- Carries three rollers that squeeze a tube in a peristaltic pump head. It turns at 300 rpm, briefly 400, and may be wetted if the tube splits.
- Distances run along its axis, forward from the mounting panel.
- Bearings 8 × 16 × 5 sit at 15 to 20 and 42 to 47; their inner rings are pressed on.
- Rollers: 10 diameter, 12.6 long, on 4 × 20 pins that a knurl at one end holds in a 4 mm hole, equally spaced on radius 12.3, centred at 31. Worn rollers must be replaceable.
- Drive: a coupling disc with a slot 3.0 wide, reaching from 7.4 to 13.2 and open towards the rotor.
- Room between the bearings: a round chamber 35.6 across, from 20.5 to 41.5.
- Loads: 106 N from the tube on one roller, and 0.8 N m from the motor.
- Yearly need: 100.

Both bearings and all three rollers must share one axis, so I make shaft and discs as one spool. It is turned from 303 stainless bar, which resists leaks and cuts well, with both journals and both discs done in one chucking.

The journals are 8.006 mm for a press fit, with shoulders at 20 and 42 that set the bearings. The discs are 32 across and 3.5 thick, 13 mm apart, which gives the rollers 0.4 mm of end play. They stay inside the rollers' outer radius of 17.3, so the rollers alone press the tube. The core is 10 mm thick and clears the rollers by 2.3 mm. With 106 N midway between bearings 27 mm apart, it sees 106 × 27 / 4 / 98 = 7 MPa.

The pin holes are reamed in line through both discs, so a pin can be driven out. A milled tang, 2.95 wide and 6 long, slides in the coupling's slot.

The part in build123d (millimetres):

```python
"""Rotor."""

from math import cos, radians, sin
from build123d import *

SIDES = (-1, 1)
BEARING_BORE = 8
JOURNAL = BEARING_BORE + 0.006
TUBE_Y = 31
ROLLER_R = 12.3
ROLLER_PIN = 4
DISC_D, DISC_T, SPOOL_GAP, SPOOL_CORE, SHOULDER_D = 32, 3.5, 13, 10, 10
TANG_W, TANG_L, ROTOR_BACK, ROTOR_FRONT = 2.95, 6, 8, 47.5


def ring_of(radius, count, first=0):
    return [(radius * sin(radians(first + k * 360 / count)), radius * cos(radians(first + k * 360 / count))) for k in range(count)]


def both(span, side):
    return tuple(side * v for v in span)


def slab(x, y, z, mode=Mode.ADD):
    """A block between two values on each axis."""
    with Locations((sum(x) / 2, sum(y) / 2, sum(z) / 2)):
        Box(*(abs(b - a) for a, b in (x, y, z)), mode=mode)


def pocket(x, y, z):
    slab(x, y, z, Mode.SUBTRACT)


def boss(d, x, y, z, mode=Mode.ADD):
    """A cylinder along the one axis that is given two values."""
    axis = [isinstance(v, tuple) for v in (x, y, z)].index(True)
    span = (x, y, z)[axis]
    with Locations(tuple(sum(v) / 2 if v is span else v for v in (x, y, z))):
        Cylinder(d / 2, abs(span[1] - span[0]), rotation=((0, 90, 0), (90, 0, 0), (0, 0, 0))[axis], mode=mode)


def bore(d, x, y, z):
    boss(d, x, y, z, Mode.SUBTRACT)


def lead_in(d, at, outward, size=0.3):
    """A 45 degree chamfer at the mouth of a hole."""
    with Locations(Plane(at, z_dir=outward)):
        Cone(d / 2 - 0.1, d / 2 + size, size + 0.1, align=(Align.CENTER, Align.CENTER, Align.MAX), mode=Mode.SUBTRACT)


def polygon(*points):
    with BuildSketch() as sketch:
        with BuildLine():
            Polyline(*points, close=True)
        make_face()
    return sketch.sketch


def turned(*points):
    """Revolves a half section (radius, z) about Z."""
    revolve(Plane.XZ * polygon(*points), Axis.Z)


SPOOL = (TUBE_Y - SPOOL_GAP / 2 - DISC_T, TUBE_Y - SPOOL_GAP / 2, TUBE_Y + SPOOL_GAP / 2, TUBE_Y + SPOOL_GAP / 2 + DISC_T)

j, sh, r, core = JOURNAL / 2, SHOULDER_D / 2, DISC_D / 2, SPOOL_CORE / 2
a, b, c, d = SPOOL
with BuildPart() as rotor:
    turned((0, ROTOR_BACK), (j - 0.5, ROTOR_BACK), (j, ROTOR_BACK + 0.5), (j, a - 1), (sh, a - 1), (sh, a), (r - 0.3, a), (r, a + 0.3), (r, b), (core, b), (core, c), (r, c),
           (r, d - 0.3), (r - 0.3, d), (sh, d), (sh, d + 1), (j, d + 1), (j, ROTOR_FRONT - 0.5), (j - 0.5, ROTOR_FRONT), (0, ROTOR_FRONT))
    for s in SIDES:
        pocket((-sh, sh), both((TANG_W / 2, sh), s), (ROTOR_BACK, ROTOR_BACK + TANG_L))
    for x, y in ring_of(ROLLER_R, 3):
        bore(ROLLER_PIN, x, y, (a, d))  # through, so that the pin can be driven out
        lead_in(ROLLER_PIN, (x, y, d), (0, 0, 1))

result = rotor.part
```
